This frame presses a processor cooler on its server socket. Datum: centre of its underside; x across the air, y along it, z up.

- M4 studs stand at (±29.5, ±49.8). Nuts with 10 mm flanges press down there with 280 N each and float 0.4 mm.
- A copper plate, 50 in x by 64 in y, lies beneath, its top at z = 5. The frame presses on its two ends.
- Five 6 mm pipes, axes at z = 5 and pitch 9 in y, bend up at radius 18 from x = ±10.
- A sheet cover lands at z = 10.5, with M2.5 screws at (±10, ±26).
- Beside each nut, two legs 6 wide hook under ledges 3.1 below the nut's seat. Their hooked faces are at x = 36.7 and 18.3, centred on y = 49.1 and 46.5.
- At each of the four corners, a latch wire swings past the frame's end between x = 21 and 26.7, beyond y = 53.

The joints must take solder. We need 30,000 a year.

The frame has to carry 1,120 N from its corners to the copper, and leave the middle open for the pipes. Milling would turn two thirds of a bar into chips, so it is die-cast in A380, with 2° of draft outside and 4° in the large cores, and nickel plated for the solder.

The middle is 10.5 mm thick and the ends are 4.5. At the shoulder's foot, 2 × 280 N × 11.3 mm bends a section of 78 × 4.5 mm to 24 MPa.

The two seats stand 0.5 mm below the pocket's roof, so a cutter faces only them. Four lugs centre the plate across, with 0.3 mm of play. The stud holes are 4.8 mm, which matches the nuts' float, and open to 6 mm below to find the studs. Notches in the ends let the latch wires swing. Slots from above meet wider pockets from below, which forms the ledges without slides. Two opposite corners are cut off.

The part in CadQuery (millimetres):

```python
"""Base frame, as machined; the die casting has stock on its two seats and no screw holes."""

import cadquery as cq

BASE_W, BASE_L, CORNER_Y, KEY_CUT, KEY_CORNERS = 78, 113, 55.3, 3, ((-1, -1), (1, 1))
END_T, MID_T, MID_Y, SLOPE_Y = 4.5, 10.5, 32.5, 38.5
WINDOW_W, WINDOW_L = 62, 46.6
NOTCH_X, NOTCH_Y, EAR_X = (17.2, 26.8), 52, 29.3
NUT_X, NUT_Y = 29.5, 49.8  # over the studs of the LGA4189 bolster plate
STUD_HOLE, STUD_LEAD = 4.8, 6  # a stud strays no further than its nut floats
POCKET_W, POCKET_L, POCKET_H, SEAT_L, SEAT_Z = 70, 66.2, 5.5, 62, 5
LUG_W, LUG_L, LUG_Y, LUG_Z, LUG_PLAY = 2.5, 5, 27.5, 3, 0.3  # four lugs centre the contact plate
SLOT_W, SLOT_L, LEDGE_Z = 2.2, 6.5, 1.4  # for the retainers' snap legs
DRAFT, CORE_DRAFT = 2, 4
PLATE_W = 50
SCREW_D = 2.5
SCREWS = [(x, y) for x in (-10, 10) for y in (-26, 26)]
FOOT_X = 7.2
BLOCK_X = -11.2
SNAPS = ((FOOT_X, 0.7, 1), (BLOCK_X, 3.3, -1))
SNAP_PLAY = 0.1
CORNERS = [(-1, -1), (1, -1), (1, 1), (-1, 1)]


def rounded(width, length, radius, at=((0, 0),)):
    """Rectangles with rounded corners, centred on the given points."""
    return cq.Sketch().push(at).rect(width, length).reset().vertices().fillet(radius)


def prism(sketch, z, height, taper=0):
    """A sketch extruded from height z."""
    return cq.Workplane("XY", origin=(0, 0, z)).placeSketch(sketch).extrude(height, taper=taper)


def base_body():
    """The drafted outline, with its ears and notches, under the sloped top."""
    r = 0.8
    plate = (
        cq.Workplane("XY")
        .moveTo(BASE_W / 2, CORNER_Y - KEY_CUT)
        .lineTo(BASE_W / 2 - KEY_CUT, CORNER_Y)
        .lineTo(-BASE_W / 2 + r, CORNER_Y)
        .tangentArcPoint((-r, -r))
        .lineTo(-BASE_W / 2, -CORNER_Y + KEY_CUT)
        .lineTo(-BASE_W / 2 + KEY_CUT, -CORNER_Y)
        .lineTo(BASE_W / 2 - r, -CORNER_Y)
        .tangentArcPoint((r, r))
        .close()
        .extrude(MID_T, taper=DRAFT)
    )

    # the ears' slanted flanks run on into the plate
    ear_y = BASE_L / 2
    root_x, root_y = EAR_X + 5, ear_y - 5 * (ear_y - CORNER_Y)
    ears = (
        cq.Workplane("XY")
        .polyline([
            (root_x, -root_y), (root_x, root_y), (EAR_X, ear_y), (-EAR_X, ear_y),
            (-root_x, root_y), (-root_x, -root_y), (-EAR_X, -ear_y), (EAR_X, -ear_y),
        ])
        .close()
        .extrude(MID_T, taper=DRAFT)
    )

    notch_l = 10
    notch_at = [(x * sum(NOTCH_X) / 2, y * (NOTCH_Y + notch_l / 2)) for x, y in CORNERS]
    notches = prism(rounded(NOTCH_X[1] - NOTCH_X[0], notch_l, 1.2, notch_at), 0, MID_T, -DRAFT)

    half = [(BASE_L, 0), (BASE_L, END_T), (SLOPE_Y, END_T), (MID_Y, MID_T)]
    profile = (
        cq.Workplane("YZ")
        .polyline(half + [(-y, z) for y, z in reversed(half)])
        .close()
        .extrude(BASE_W, both=True)
        .edges(cq.selectors.BoxSelector((-1, -SLOPE_Y - 1, END_T - 1), (1, SLOPE_Y + 1, END_T + 1)))
        .fillet(5)
        .edges("|X and >Z")
        .fillet(2)
    )
    return plate.union(ears).cut(notches).intersect(profile)


def base_window():
    """What is cored from above: the window for the pipes, and the slots for the snap legs."""
    window = prism(rounded(WINDOW_W, WINDOW_L, 3), MID_T, SEAT_Z - MID_T - 1, CORE_DRAFT)
    slot_at = [
        (x * (NUT_X + face + way * (SNAP_PLAY - SLOT_W / 2)), y * (NUT_Y - middle))
        for face, middle, way in SNAPS
        for x, y in CORNERS
    ]
    return window.union(prism(rounded(SLOT_W, SLOT_L, 0.3, slot_at), LEDGE_Z, END_T, -DRAFT))


def base_cores():
    """What is cored from below: the pocket with its seats and lugs, the stud holes, and the ledges for the barbs; the outer ones lie open at the frame's ends, and at the two cut corners also at the side."""
    cores = prism(rounded(POCKET_W, POCKET_L, 3), 0, POCKET_H, CORE_DRAFT).faces(">Z").edges().fillet(1)
    cores = cores.cut(prism(rounded(PLATE_W - 1, SEAT_L, 5), POCKET_H, SEAT_Z - POCKET_H))

    lug_x = PLATE_W / 2 + LUG_PLAY + LUG_W / 2
    lug_at = [(x * lug_x, y * LUG_Y) for x, y in CORNERS]
    cores = cores.cut(prism(rounded(LUG_W, LUG_L, 0.8, lug_at), POCKET_H, LUG_Z - POCKET_H, CORE_DRAFT))

    for x, y in CORNERS:
        stud = cq.Solid.makeCone(STUD_LEAD / 2, STUD_HOLE / 2, END_T, cq.Vector(x * NUT_X, y * NUT_Y, 0))
        cores = cores.union(cq.Workplane(obj=stud))

    for face, middle, way in SNAPS:
        for x, y in CORNERS:
            to_end, to_side = 6 * (way > 0), 3 * (way > 0 and (x, y) in KEY_CORNERS)
            center = (x * (NUT_X + face - way * 0.65 + to_side / 2), y * (NUT_Y - middle + to_end / 2), 0)
            bottom, top = [
                rounded(SLOT_W + 0.6 + to_side + room, SLOT_L + to_end + room, room / 2)
                for room in (1, 0.8)
            ]
            ledge = (
                cq.Workplane("XY", origin=center)
                .placeSketch(bottom, top.moved(cq.Location(cq.Vector(0, 0, LEDGE_Z))))
                .loft()
            )
            cores = cores.union(ledge)
    return cores


screw_holes = cq.Workplane("XY").pushPoints(SCREWS).circle(SCREW_D / 2).extrude(MID_T)

result = base_body().cut(base_cores()).cut(base_window()).cut(screw_holes)
```
